Under load the legs of a step stool's side frame try to spread, and this part ties the right-hand pair about a quarter of the way up against a pull of about 255 N while also holding one end of a stretcher that runs across the stool. Taking the middle of the frame at floor level as datum and measuring up its slope, the legs' inner edges are 245 mm apart at 125.5 mm, closing upward by 12° each, and there each 20 mm thick leg has a round-ended mortise, 28 x 8 mm and 25 mm deep, square to its edge. The stretcher's tenon, 36 mm wide along the frame, 8 mm thick and 15 mm long, enters the inner face squarely, 30 mm behind the middle and 117 mm up; 20,000 a year, for indoor use.

A 255 N pull is light for a glued joint. The two flat cheeks of one tenon give 2 x 20 x 24 = 960 mm², so the glue sees 0.27 MPa. The section is set by the joints: laminated bamboo, 45 mm high and 20 mm thick, flush with the legs.

The stretcher's mortise is 16 mm deep and leaves 4 mm of wood outside, so nothing shows. It starts about 10 mm above the lower edge. Because it lies 30 mm behind the middle, the rail is handed.

It is sawn from moulded bar with shoulders slanted 12°. The tenons are routed end on, 27.8 x 7.8 mm and 24 mm long, square to the shoulders. The upper edges, which hands and shoes meet, have a 6 mm radius; the lower ones have 2 mm.

The part in CadQuery (millimetres):

```python
"""Middle rail right.

x runs to the rear from the middle of the frame, y up its slope from the rail's lower edge, which lies 103 mm
above the datum at floor level, and z outward from the middle of the thickness.
"""

from math import cos, radians, sin, tan
import cadquery as cq

DEPTH = 390
STOCK_T = 20  # thickness of legs and rail
LEG_W = 45
LEAN, SPLAY = 12, 4.5  # the legs lean toward each other, the side frames inward
RAIL_R = 2
MIDDLE_H = 45
MIDDLE_AT = 103  # lower edge of the middle rail
RAIL_TOP_R = 6  # upper edges of the rail
STRETCHER_X, STRETCHER_Z = 30, 105  # middle of its underside
TENON_T, GLUE_GAP, MORTISE_EXTRA = 8, 0.2, 1
LONG_TENON = 24
SHORT_TENON = 15
RAIL_TENON_W = 28
STRETCHER_TENON_W = 36
STRETCHER_TENON_AT = 11


def shoulder_x(y):
    """Distance from the middle of the rail to a leg's inner edge, at a height above the rail's lower edge."""
    return DEPTH / 2 - LEG_W / cos(radians(LEAN)) - (MIDDLE_AT + y) * tan(radians(LEAN))


# A bar between the two leaning shoulders
bar = (
    cq.Workplane("XY", origin=(0, 0, -STOCK_T / 2))
    .polyline([
        (-shoulder_x(0), 0),
        (shoulder_x(0), 0),
        (shoulder_x(MIDDLE_H), MIDDLE_H),
        (-shoulder_x(MIDDLE_H), MIDDLE_H),
    ])
    .close()
    .extrude(STOCK_T)
    .edges("|X and <Y").fillet(RAIL_R)
    .edges("|X and >Y").fillet(RAIL_TOP_R)
)

# A tenon on each shoulder, square to the leg
for side in (-1, 1):
    shoulder = cq.Plane(
        origin=(side * shoulder_x(MIDDLE_H / 2), MIDDLE_H / 2, 0),
        xDir=(-side * sin(radians(LEAN)), cos(radians(LEAN)), 0),
        normal=(side * cos(radians(LEAN)), sin(radians(LEAN)), 0),
    )
    tenon = (
        cq.Workplane(shoulder)
        .slot2D(RAIL_TENON_W - GLUE_GAP, TENON_T - GLUE_GAP)
        .extrude(LONG_TENON)
    )
    bar = bar.union(tenon)

# Mortise for the stretcher in the inner face, in line with the stretcher's tenon
mortise_y = (
    (STRETCHER_Z + STRETCHER_TENON_AT) / cos(radians(SPLAY))
    + STOCK_T / 2 * tan(radians(SPLAY))
    - MIDDLE_AT
)
mortise = (
    cq.Workplane("XY", origin=(STRETCHER_X, mortise_y, -STOCK_T / 2))
    .slot2D(STRETCHER_TENON_W, TENON_T)
    .extrude(SHORT_TENON + MORTISE_EXTRA)
)

result = bar.cut(mortise)
```
